- Sits on a servo motor's shaft, carries eight magnets and closes their magnetic circuit.
- Shaft: 8.96 mm across, with a flat 3.88 mm from the axis; the part is glued on against a collar of 12 mm.
- Magnets: eight, evenly spaced, each 5.5 mm wide and 29.4 mm long, glued by flat undersides that lie 7.5 mm from the axis. One of them sits centred over the shaft's flat. At their edges the magnets are about 1.6 mm thick.
- A wrap is drawn over the magnets afterwards and may touch nothing but them.
- 0.95 N m peak torque, 5,000 rpm.
- Yearly quantity 30,000.

Eight flats, spacers between them and a keyed bore would take a lot of milling, yet the section is the same from end to end. That suits pressing: iron powder in a shaped die round a D-shaped rod, then sintered. The steel also carries the flux between neighbouring magnets.

The flats are 15 mm apart across the core. Low ribs between them leave 5.56 mm for each magnet, so the ribs, not a jig, set the spacing. They stand 0.5 mm high, on a 17 mm circle. That guides the magnets and stays well below their 1.6 mm edges, clear of the wrap.

The bore is 9 mm with its flat at 3.9 mm, which leaves 0.02 mm all round for glue and keys the core to the shaft. The thinnest wall is 3 mm. Length is that of the magnets, 29.4 mm, so they are backed over their whole underside.

CAD program (FreeCAD, mm):

```python
"""Rotor core."""

import math

import FreeCAD as App
import Part
from FreeCAD import Vector

SHEETS = 84
SHEET_T = 0.35
STACK_L = SHEETS * SHEET_T
CORE_BORE = 9
CORE_FLAT = 3.9
CORE_AF = 15
POLES = 8
MAGNET_W = 5.5
MAGNET_PLAY, CORE_RIB_D = 0.06, 17


def keyed(d, flat):
    """A circle with a flat on its +y side."""
    x = math.sqrt((d / 2) ** 2 - flat ** 2)
    left, right = Vector(-x, flat, 0), Vector(x, flat, 0)
    arc = Part.Arc(left, Vector(0, -d / 2, 0), right).toShape()
    line = Part.LineSegment(right, left).toShape()
    return Part.Face(Part.Wire([arc, line]))


def core_bore():
    return keyed(CORE_BORE, CORE_FLAT).extrude(Vector(0, 0, STACK_L))


def core_body():
    body = Part.makeCylinder(CORE_RIB_D / 2, STACK_L)
    width = MAGNET_W + MAGNET_PLAY
    seat = Part.makeBox(2, width, STACK_L, Vector(CORE_AF / 2, -width / 2, 0))
    seats = [seat.rotated(Vector(0, 0, 0), Vector(0, 0, 1), i * 360 / POLES) for i in range(POLES)]
    return body.cut(seats)


core = core_body().cut(core_bore()).removeSplitter()

result = core
Part.show(result)
```
